- Takes the flange of a chamber's feed tube and leads its return current to an RF box: √(1000/2) = 22 A at 13.56 MHz. It also holds the insulating bush of the live output.
- Datum, mm: x from the box's centre line, y from its front, z from the chamber plate. Output axis: x = -143, z = 107.
- Feed flange: 50 square, seats at y = 150 from the front, four M4 clearance holes on a 42 square.
- Bush: body 35, passes through. Its 55 flange lies behind, held by three M3 screws on a 47 circle at 60, 180 and 300° from +x.
- Housing wall, x = -112: M3 threads behind it at (y, z) = (135, 82) and (135, 129). A strap window from y = 153 to 197 stays open.
- Housing floor, z = 71: M3 screws from below at x = -157 and -129, y = 161.
- Lid inside: x = -176.5, z = 135.5. Gaps 5 at most.
- 200 a year.

The return current needs a short, wide path from the feed's flange to the box. A 2 mm plate of 5052-H32 provides it, laser-cut and bent twice, with a conversion coat that keeps the joints conductive.

The plate is 64 x 64 and stops 0.5 mm short of the lid, so it also closes the housing. Its front face is the seat at y = 150. Four self-clinching M4 studs stand 10 mm out of it, so the feed's flange is fitted with nuts from the front alone.

A flange 24 long and nearly as high as the plate carries the current to the wall. It points forward: turned to the rear, it would cover about half of the strap window. The foot, 18 long, points to the rear and holds two clinch nuts for the screws from below.

The bush has a 35.3 mm hole. Three pressed-in standoffs take its screws. The holes in the wall flange are 4 mm for M3, to take up bending errors.

CAD program (build123d, mm):

```python
"""Output bracket."""

from math import cos, radians, sin
from build123d import *

WIDTH = 220
SHEET, THIN = 2, 1.5  # the inside radius of every bend is one thickness
GAP = 0.5  # from the plate to the lid, and from a bend to the next edge at a corner
SIDE = WIDTH / 2
FLANGE, FLANGE_HOLE = 18, 11
CLINCH = {3: (4.2, 6.3, 1.5), 4: (5.4, 7.9, 2), 5: (6.4, 8.7, 2)}  # thread: shank, body, height
STUD = 4  # self-clinching studs
SEAM_HOLE = 4  # in the wall flange: oversize for M3, to take up bending errors
POD_X = -178
POD_Z = (69, 137)
OUTPUT = (-143, 107)
BUSH = 35
BUSH_Y = 150
BUSH_CIRCLE = 47
RETURN_PITCH, RETURN_FLANGE = 42, 24  # four M4 studs take the flange of the chamber's feed tube, 50 square, bore 36 or more
RETURN_SCREWS = [(BUSH_Y - 15, z) for z in (82, 129)]


def square(centre, pitch):
    return [(centre[0] + s * pitch / 2, centre[1] + t * pitch / 2) for t in (-1, 1) for s in (-1, 1)]


def polar(radius, angle, centre=(0, 0)):
    return centre[0] + radius * cos(radians(angle)), centre[1] + radius * sin(radians(angle))


OUTPUT_FEET = [(OUTPUT[0] + x, BUSH_Y + FLANGE_HOLE) for x in (-14, 14)]
BUSH_HOLES = [polar(BUSH_CIRCLE / 2, a) for a in (60, 180, 300)]
BUSH_SCREWS = [(OUTPUT[0] + x, OUTPUT[1] + z) for x, z in BUSH_HOLES]


def at_x(x):
    """A plane across x; its coordinates are (y, z)."""
    return Plane.YZ.offset(x)


def at_y(y):
    """A plane across y that faces the front; its coordinates are (x, z)."""
    return Plane.XZ.offset(-y)


def at_z(z):
    return Plane.XY.offset(z)


def folded(across, span, corners, thick=SHEET):
    """Sheet folded round the given outside corners, anticlockwise, over a span along the bends."""
    start, end = across(span[0]), across(span[1])
    points, here = [Vector(corner) for corner in corners], corners[0]
    with BuildPart() as sheet:
        with BuildSketch(start):
            with BuildLine():
                for before, corner, after in zip(points, points[1:], points[2:]):
                    leg = Line(here, corner + (before - corner).normalized() * 2 * thick)
                    here = corner + (after - corner).normalized() * 2 * thick
                    TangentArc(leg @ 1, here, tangent=leg % 1)
                Line(here, points[-1])
                offset(amount=thick, side=Side.LEFT)
            make_face()
        extrude(amount=span[1] - span[0], dir=end.origin - start.origin)
    return sheet.part


def punches(plane, centres, diameter, reach=SHEET):
    """Round holes through a sheet that has one face on the plane."""
    with BuildPart() as tools:
        with BuildSketch(plane), Locations(*centres):
            Circle(diameter / 2)
        extrude(amount=reach, both=True)
    return tools.part


floor, top, left, wall, relief = POD_Z[0] + SHEET, POD_Z[1] - THIN - GAP, POD_X + THIN, -SIDE - SHEET, 2 * SHEET + GAP
back = BUSH_Y + SHEET
with BuildPart() as bracket:
    add(folded(at_z, (floor + relief, top), [(wall, back - RETURN_FLANGE), (wall, back), (left + GAP, back)]))
    fillet(bracket.edges().filter_by(Axis.Y).group_by(Axis.X)[0], THIN)
    add(folded(at_x, (left + relief, wall - relief), [(BUSH_Y, OUTPUT[1]), (BUSH_Y, floor), (BUSH_Y + FLANGE, floor)]))
    add(punches(at_y(BUSH_Y), [OUTPUT], BUSH + 0.3), mode=Mode.SUBTRACT)
    add(punches(at_y(BUSH_Y), BUSH_SCREWS, CLINCH[3][0]), mode=Mode.SUBTRACT)
    add(punches(at_y(BUSH_Y), square(OUTPUT, RETURN_PITCH), STUD), mode=Mode.SUBTRACT)
    add(punches(at_x(wall), RETURN_SCREWS, SEAM_HOLE), mode=Mode.SUBTRACT)
    add(punches(at_z(floor), OUTPUT_FEET, CLINCH[3][0]), mode=Mode.SUBTRACT)

result = bracket.part
```
